Hand-wound slides set a welding torch across and up. In each, a steel M10 × 1.5 screw must move a sliding block without binding, though screw and guide rods are never perfectly in line.

Datum: the block's back face.

- The block has a blind bore, 16 mm in diameter and 16.5 mm deep, from that face.
- The screw crosses the bore at right angles, 8 mm from the face, through an 11 mm clearance hole.
- A channel floor lies 1 mm behind the face.
- Load along the screw: 50 N, either way.
- The setting must hold when the knob is released.
- Dust gets in, and grease is seldom renewed.

Two slides per machine, 600 pieces a year.

The cross bore suggests a barrel nut: a plain cylinder with the thread through its side. It is turned from phosphor bronze, which runs on a steel screw with little grease.

At 15.95 mm it has 0.05 mm of play in the bore, which adds little backlash. It is 16 mm long, so it can shift 0.5 mm deeper or 1 mm back, and it can turn about its own axis. It therefore follows the screw along the bore, and when the screw slants to either side. Square to both bore and screw it has only the 0.05 mm of play, 0.025 mm each way, and the thread's own, at least 0.016 mm each way. So that nothing binds there, the nut's bore in the block and the screw's bearings in the slide must each be placed within 0.02 mm of true to the guide rods in that direction. The screw passing through it keeps it in the block, so no fastener is needed.

The M10 thread runs across the full diameter, about ten turns. With 50 N the flank pressure is only about 0.2 MPa, so wear is slow. The thread's 3 degree rise keeps the setting.

The part in FreeCAD (millimetres):

```python
"""Slide nut. A barrel nut that floats along its bore in the block and turns there to follow the screw.

The origin is the nut's middle, 8 mm inside the block's back face; Z points into the bore, and X runs along the screw.
"""

import FreeCAD as App
import Part
from FreeCAD import Vector

X = Vector(1, 0, 0)
LEAD_IN = 0.5
RUN = 0.05
SCREW_D = 10
NUT_D = 16
NUT_L = 16

nut = Part.makeCylinder((NUT_D - RUN) / 2, NUT_L, Vector(0, 0, -NUT_L / 2))
nut = nut.makeChamfer(LEAD_IN, [e for e in nut.Edges if isinstance(e.Curve, Part.Circle)])
nut = nut.cut(Part.makeCylinder(SCREW_D / 2, NUT_D, Vector(-NUT_D / 2, 0, 0), X))

result = nut
Part.show(result)
```
